The frame of a 5C collet indexer bolts to a machine table, with the spindle level or upright. Origin: spindle axis at the rear face; z runs toward the nose, x away from the base.
- Base at x -101.6 mm, with keys for a 14 mm T-slot; second base at z 0; M12 or 1/2 in bolts.
- Hand-turned spindle: 45 mm journal, then a taper of 30° a side from z 138.
- Index plate, 104 mm across its ring, bearing at z 76.
- Swinging collar: dovetail 56 mm across at z 138, 6 mm high, 14° a side; 5 mm stop pin at (-39.5, 24.5).
- Index pin: 8 mm, at y -39. Pinion shaft: 12 mm, along x at y -30.8, z 95.5.
- Closer, 70 mm across, behind the plate; lever pivots at y 30, z 29.
- 1,000 N and 30 N m at z 201.
- Coolant, chips; 14 kg at most complete; 500 a year.

A solid block of 140 × 106 × 133 mm would weigh 14 kg in iron and use up the allowance for the whole indexer. I make the body a hollow sand casting. One cored pocket opens to the front and through a window in the base, so its core is held at both ends. A second cored room takes the plate and closer. Its inside and outside both widen 1° toward the rear, which gives draft and keeps the wall near 8.5 mm.

At hand speed the spindle can run in the iron itself. The journal is 62 mm long between thrust face and taper seat, and it is ground in one holding with that seat.

Upright, one bolt goes in a slotted foot, 12.7 mm thick. The other goes down through the pocket, 155.5 mm away. With the spindle level, a single bolt holds the base, 11.5 mm behind its front edge; that hold is to be tested. Base, rear face and thrust face have 2.5 mm of stock for machining.

The part in CadQuery (millimetres):

```python
"""Body."""

from math import acos, atan2, cos, degrees, hypot, radians, sin, sqrt, tan
import cadquery as cq


def polar(r, angle):
    return r * cos(radians(angle)), r * sin(radians(angle))


def slope(angle):
    return tan(radians(angle))


def tangent_angle(point, r, side):
    """The angle at which a line from the point touches a circle round the spindle axis."""
    return degrees(atan2(point[1], point[0]) + side * acos(r / hypot(*point)))


PLAY, TIGHT = 0.04, 0.02  # running and press fits, on the diameter
FINE = 0.01  # the same for the fits that set the division, which are ground to match
EDGE = 0.5  # chamfer on the cut edges that a hand meets
CENTRE_HEIGHT, BODY_H, BARREL_R = 101.6, 133, 39
DRAFT, STOCK, CAST_R = 1, 2.5, 3
BASE_NEAR, BASE_FAR, BACK_CORNER = -46, 60, (-26, 63)
BOSS_R, BOSS_TOP = 35, 138
LAND_D, LAND_H, LAND_ANGLE = 56, 6, 14  # dovetail land that keeps the collar on
LAND_TOP, LAND_TOP_D = BOSS_TOP + LAND_H, LAND_D + 2 * LAND_H * slope(LAND_ANGLE)
JOURNAL_D, CONE_ANGLE = 45, 30  # plain bearing with a taper seat
HOOD_Y, HOOD_R, HOOD_TOP, HOOD_EDGE = 4, 64.5, 87, -31
ROOM_R, ROOM_TOP, ROOM_LEFT, ROOM_RIGHT = 57.5, 78, -61, 46.5
THRUST_R, THRUST_Z = 29, 76  # the index plate bears here
BROW_R, BROW_Z, RIB_R = 49, 81, 9
PAD_X, PAD_W, PAD_Y, PAD_H, PAD_ANGLE = -4, 20, -51.5, 13, 18  # carries the index line
MARK_FROM, MARK_TO, MARK_DEPTH = 80, 85, 0.4
FOOT_X, FOOT_W, FOOT_T, FOOT_BOLT_X = 93, 30, 12.7, 80
BOLT_SLOT, BASE_BOLT_Z = 14.2, 121.5  # for M12 or 1/2 in table bolts
HEEL_X, HEEL_HOLE, HEEL_BORE, HEEL_SEAT = -75.5, 13.5, 20, 41  # upright, a second M12 goes in through the pocket
POCKET_X, POCKET_Y, POCKET_FLOOR, POCKET_ROUND = (-87.5, -50), (-35, 54), 86, 2
WINDOW_X, WINDOW_Y, WINDOW_Z = -63.5, (-33, 51), (43, 68)
STOP_AT = (-39.5, 24.5)
STOP_D = 5
STOP_DEPTH = 8
OILER_Z, OILER_D, OILER_L, OILER_X, OIL_HOLE = 112, 6, 6, 33, 3
KEY_W = 14
KEY_GROOVE = 3
KEY_Z = (100.5, 30)
KEY_TAP = 10.5
KEY_DRILL = 13
HOLE_R = 39
PIN_D = 8
MODULE = 0.8
PINION_TEETH = 12
SHIFT = 0.3
PITCH_R = MODULE * PINION_TEETH / 2
RACK_LINE = PIN_D / 2 - MODULE
BUSH_D, BUSH_L, BUSH_Z, PIN_HOLE_TOP = 11, 11, 76.5, 128
PIN_HOLE_D = PIN_D - FINE + PLAY  # the bush locates the pin, and the hole beyond only steadies it
PINION_X, PINION_Y, PINION_Z = -14, -HOLE_R + RACK_LINE + PITCH_R + SHIFT * MODULE, 95.5
PINION_D, PINION_L, PINION_PILOT_D, PINION_BOSS_X, PINION_BOSS_R = 12, 58, 7.5, 27, 9
GEAR_FROM = 8
KEEPER_X = 20
PIVOT_Y = 30
PIVOT_Z = 29
TILT = 7
PIVOT_BORE = 13.5
LONG_PIVOT_SEAT, SHORT_PIVOT_SEAT, PIVOT_BOSS_W, PIVOT_TAP = 84, 65, 23, 19
REST_AT = (40.5, -46, -1.5)
REST_SPOT = 62
REST_L = 25
REST_TIP = (cq.Location((0, PIVOT_Y, PIVOT_Z), (1, 0, 0), TILT) * cq.Location(REST_AT)).toTuple()[0]


def turned(outside):
    """A round piece; the outline is (diameter, height), from the bottom up."""
    points = [(0, outside[0][1]), *[(d / 2, z) for d, z in outside], (0, outside[-1][1])]
    return cq.Workplane("XZ").polyline(points).close().revolve(360, (0, 0, 0), (0, 1, 0))


def hole(part, at, way, *steps):
    """A stepped hole; each step is (diameter, depth)."""
    for d, depth in steps:
        part = part.cut(cq.Workplane(cq.Plane(at, normal=way)).circle(d / 2).extrude(depth))
    return part


def slot(plane, mouth, bolt, width):
    """Outline of a bolt slot that runs from the bolt out through the mouth."""
    x, y = bolt[0] - mouth[0], bolt[1] - mouth[1]
    return cq.Workplane(plane).center(*mouth).slot2D(2 * hypot(x, y) + width, width, degrees(atan2(y, x)))


def ring(r, z):
    """Picks the level circle of this radius and height."""
    return lambda e: e.geomType() == "CIRCLE" and abs(e.radius() - r) < 0.01 and abs(e.Center().z - z) < 1e-4


def on_line(a, b, x):
    return x, a[1] + (b[1] - a[1]) * (x - a[0]) / (b[0] - a[0])


def drafted(outline, top, edge):
    """A block of the casting that widens from its rounded top down to the parting."""
    return (
        cq.Workplane("XY", origin=(0, 0, top))
        .placeSketch(outline)
        .extrude(-top - STOCK, taper=-DRAFT)
        .faces(">Z").edges().fillet(edge)
    )


def pad_y(z):
    return PAD_Y + (z - ROOM_TOP) * slope(PAD_ANGLE)


def body_blank():
    """The outside of the casting, with stock on base, rear face and bosses."""
    near, far = (-CENTRE_HEIGHT - STOCK, BASE_NEAR), (-CENTRE_HEIGHT - STOCK, BASE_FAR)
    near_touch = polar(BARREL_R, tangent_angle(near, BARREL_R, 1))
    back_touch = polar(BARREL_R, tangent_angle(BACK_CORNER, BARREL_R, -1))
    # Drawn 7.5 mm past the casting's 2.5 mm of stock, so that the cut at the base takes off the rounded corners
    end = -CENTRE_HEIGHT - 4 * STOCK
    near, far = on_line(near, near_touch, end), on_line(far, BACK_CORNER, end)
    column = (
        cq.Sketch()
        .segment(near, near_touch)
        .arc(near_touch, (BARREL_R, 0), back_touch)
        .segment(back_touch, BACK_CORNER)
        .segment(BACK_CORNER, far)
        .segment(far, near)
        .assemble()
        .reset().vertices(">Y").fillet(20)
        .reset().vertices("<X").fillet(5)
        .reset()
        .push([cq.Location((0, -HOLE_R, 0), (0, 0, 1), 90)])
        .circle(RIB_R)  # houses the index pin
        .reset().clean()
        .vertices().filter(lambda v: abs(hypot(v.X, v.Y + HOLE_R) - RIB_R) < 0.01).fillet(5)
        .reset()
    )
    half = sqrt(HOOD_R**2 - (HOOD_EDGE - HOOD_Y) ** 2)
    hood = (
        cq.Sketch()
        .segment((-half, HOOD_EDGE), (half, HOOD_EDGE))
        .arc((half, HOOD_EDGE), (0, HOOD_Y + HOOD_R), (-half, HOOD_EDGE))
        .assemble()
        .reset().vertices().fillet(4)
        .reset()
    )
    foot = (
        cq.Sketch()
        .polygon([(30, HOOD_EDGE + 2), (56, HOOD_EDGE + 2), (FOOT_X, -FOOT_W / 2), (FOOT_X, FOOT_W / 2),
                  (30, 56), (30, HOOD_EDGE + 2)])
        .reset().vertices().fillet(4)
        .reset()
    )
    pivot_boss = (
        cq.Sketch()
        .push([(SHORT_PIVOT_SEAT + 1.5 - PIVOT_BOSS_W / 2, PIVOT_Y)])
        .rect(PIVOT_BOSS_W, PIVOT_BOSS_W)
        .reset().vertices().fillet(4)
        .reset()
    )
    blank = (
        drafted(column, BODY_H, 2)
        .union(drafted(hood, HOOD_TOP, CAST_R))
        .union(drafted(foot, FOOT_T, 2))
        .union(drafted(pivot_boss, PIVOT_Z + PIVOT_BOSS_W / 2, CAST_R))
        .union(turned([(2 * BOSS_R + 0.5, BODY_H), (2 * BOSS_R, BOSS_TOP + STOCK),
                       (LAND_TOP_D + 2 * STOCK, LAND_TOP + STOCK)]))
    )
    blank = blank.edges().filter(ring(BOSS_R + 0.25, BODY_H)).fillet(1.5)
    blank = blank.union(turned([(2 * BROW_R, ROOM_TOP), (2 * BROW_R - 0.5, BROW_Z), (2 * BARREL_R - 2, BROW_Z + 11)]))
    pad = (
        cq.Workplane("XY", origin=(PAD_X, PAD_Y + PAD_H / 2, ROOM_TOP))
        .rect(PAD_W, PAD_H)
        .transformed(offset=(-PAD_X, PAD_H * slope(PAD_ANGLE), PAD_H))
        .rect(RIB_R, PAD_H)
        .loft()
    )
    boss_h = PINION_Z + PINION_BOSS_R - ROOM_TOP
    boss = (
        cq.Sketch()
        .trapezoid(2 * PINION_BOSS_R + 2, boss_h, 90 - DRAFT)
        .reset().vertices(">Y").fillet(PINION_BOSS_R)
        .reset()
    )
    blank = blank.union(pad).union(
        cq.Workplane("YZ", origin=(0, PINION_Y, ROOM_TOP + boss_h / 2)).placeSketch(boss).extrude(PINION_BOSS_X)
    )
    boss_root = (SHORT_PIVOT_SEAT - PIVOT_BOSS_W / 2, PIVOT_Y + PIVOT_BOSS_W / 2, PIVOT_Z)
    for corner in ((HOOD_R, 0, FOOT_T), (0, BROW_R, HOOD_TOP), boss_root):
        point = cq.Vertex.makeVertex(*corner)
        blank = blank.edges().sort(lambda e: e.distance(point))[0].fillet(2)
    return blank


def closer_room():
    """The cored room under the hood, open to the rear face and toward the levers."""
    mouth = (ROOM_LEFT, -ROOM_R - 15)
    touch = polar(ROOM_R, tangent_angle(mouth, ROOM_R, -1))
    corner = (ROOM_RIGHT, -sqrt(ROOM_R**2 - ROOM_RIGHT**2))
    plan = (
        cq.Sketch()
        .segment(mouth, (ROOM_RIGHT, mouth[1]))
        .segment((ROOM_RIGHT, mouth[1]), corner)
        .arc(corner, (0, ROOM_R), touch)
        .segment(touch, mouth)
        .assemble()
        .reset().vertices(">>Y[-2]").fillet(2)
        .reset()
    )
    room = (
        cq.Workplane("XY", origin=(0, HOOD_Y, -STOCK))
        .placeSketch(plan)
        .extrude(ROOM_TOP + STOCK, taper=DRAFT)
        .faces(">Z").edges().fillet(CAST_R)
        .cut(turned([(2 * THRUST_R - 4, THRUST_Z - STOCK), (2 * THRUST_R, ROOM_TOP)]))
    )
    return room.edges().filter(ring(THRUST_R, ROOM_TOP)).fillet(2)


def base_pocket():
    """The cored pocket, open to the front face and through the window in the base."""
    pocket = cq.Workplane("XY")
    for x, y, z, r in ((POCKET_X, POCKET_Y, (POCKET_FLOOR, BODY_H + 10), 6),
                       ((POCKET_X[0] + 1, WINDOW_X - 1), (WINDOW_Y[0] + 1, WINDOW_Y[1] - 1), (WINDOW_Z[0] + 5, BODY_H), 5),
                       ((-CENTRE_HEIGHT - 12, WINDOW_X), WINDOW_Y, WINDOW_Z, 5)):
        room = (
            cq.Workplane("XY", origin=(x[0], y[0], z[0]))
            .box(x[1] - x[0], y[1] - y[0], z[1] - z[0], centered=False)
            .edges().fillet(r)
        )
        pocket = pocket.union(room)
    return pocket


base = cq.Plane.named("YZ", (-CENTRE_HEIGHT, 0, 0))
body = (
    body_blank()
    .intersect(cq.Workplane("XY", origin=(-CENTRE_HEIGHT, 0, 0)).box(300, 200, 200, centered=(False, True, False)))
    .cut(closer_room())
    .cut(base_pocket())
)
body = body.edges(
    cq.selectors.BoxSelector(
        (POCKET_X[0] - 1, POCKET_Y[0] - 1, BODY_H - 1), (POCKET_X[1] + 1, POCKET_Y[1] + 1, BODY_H + 1), boundingbox=True
    )
).fillet(POCKET_ROUND)

# Thrust face, bearing with its taper seat, and the collar's land
body = hole(body, (0, 0, 0), (0, 0, 1), (2 * THRUST_R + 4, THRUST_Z), (JOURNAL_D, LAND_TOP))
body = body.cut(turned([(JOURNAL_D, BOSS_TOP), (JOURNAL_D + 2 * LAND_H * slope(CONE_ANGLE), LAND_TOP), (LAND_TOP_D, LAND_TOP),
                        (LAND_D, BOSS_TOP), (2 * BARREL_R, BOSS_TOP), (2 * BARREL_R, LAND_TOP + 5)]))

# Key groove and bolt places
body = body.cut(cq.Workplane(base).rect(KEY_W, 2 * BODY_H).extrude(KEY_GROOVE))
body = body.cut(slot(base, (0, BODY_H), (0, BASE_BOLT_Z), BOLT_SLOT).extrude(CENTRE_HEIGHT + POCKET_X[0] + 1))
body = body.cut(slot(cq.Plane.named("XY"), (FOOT_X, 0), (FOOT_BOLT_X, 0), BOLT_SLOT).extrude(FOOT_T + 1))
body = hole(body, (HEEL_X, 0, BODY_H), (0, 0, -1), (HEEL_BORE, BODY_H - HEEL_SEAT), (HEEL_HOLE, BODY_H))
for z in KEY_Z:
    body = hole(body, (KEY_GROOVE - CENTRE_HEIGHT, 0, z), (1, 0, 0), (5, KEY_TAP), (4.2, KEY_DRILL))

# Pivot screws and the lever's stop
for side, seat in ((-1, LONG_PIVOT_SEAT), (1, SHORT_PIVOT_SEAT)):
    body = hole(body, (side * seat, PIVOT_Y, PIVOT_Z), (side, 0, 0), (PIVOT_BORE, CENTRE_HEIGHT - LONG_PIVOT_SEAT))
    body = hole(body, (side * seat, PIVOT_Y, PIVOT_Z), (-side, 0, 0), (10, PIVOT_TAP), (8.5, seat))
body = hole(body, REST_TIP, (1, 0, 0), (10, REST_L))
body = hole(body, (REST_SPOT, REST_TIP[1], REST_TIP[2]), (1, 0, 0), (PIVOT_BORE, REST_L))

# Broken edges round both faces that it stands on, and round the bolt slots
body = body.faces("<X or <Z").edges().chamfer(EDGE)
for seat, mouth, bolt in ((cq.Plane.named("XY", (0, 0, FOOT_T)), (FOOT_X, 0), (FOOT_BOLT_X, 0)),
                          (cq.Plane.named("YZ", (POCKET_X[0], 0, 0)), (0, BODY_H), (0, BASE_BOLT_Z))):
    body = body.cut(slot(seat, mouth, bolt, BOLT_SLOT + 2 * EDGE).extrude(-2 * EDGE, taper=45))
body = body.cut(
    cq.Workplane(base).center(0, BODY_H).polygon(4, BOLT_SLOT + 2 * EDGE).extrude(CENTRE_HEIGHT + POCKET_X[0])
)

# Index pin, pinion and its keeper screw
body = hole(body, (0, -HOLE_R, BUSH_Z), (0, 0, 1),
            (BUSH_D, BUSH_L - 0.5), (BUSH_D - 0.2, BUSH_L), (PIN_HOLE_D, PIN_HOLE_TOP - BUSH_Z))
body = hole(body, (PINION_X + GEAR_FROM - 1, PINION_Y, PINION_Z), (1, 0, 0), (PINION_D, PINION_L))
body = hole(body, (PINION_X - 1, PINION_Y, PINION_Z), (1, 0, 0), (PINION_PILOT_D, PINION_L))
body = hole(body, (KEEPER_X, PINION_Y, 0), (0, 0, 1), (6, PINION_Z))

# Stop pin, oiler and index line
body = hole(body, (*STOP_AT, BODY_H), (0, 0, -1), (STOP_D, STOP_DEPTH))
body = hole(body, (OILER_X, 0, OILER_Z), (1, 0, 0), (OILER_D - TIGHT, 2 * OILER_L))
body = hole(body, (OILER_X, 0, OILER_Z), (-1, 0, 0), (OIL_HOLE, OILER_X))
mark = (
    cq.Workplane("XY", origin=(0, pad_y(MARK_FROM), MARK_FROM))
    .polygon(4, 2 * MARK_DEPTH)
    .transformed(offset=(0, pad_y(MARK_TO) - pad_y(MARK_FROM), MARK_TO - MARK_FROM))
    .polygon(4, 2 * MARK_DEPTH)
    .loft()
)
body = body.cut(mark)

result = body
```
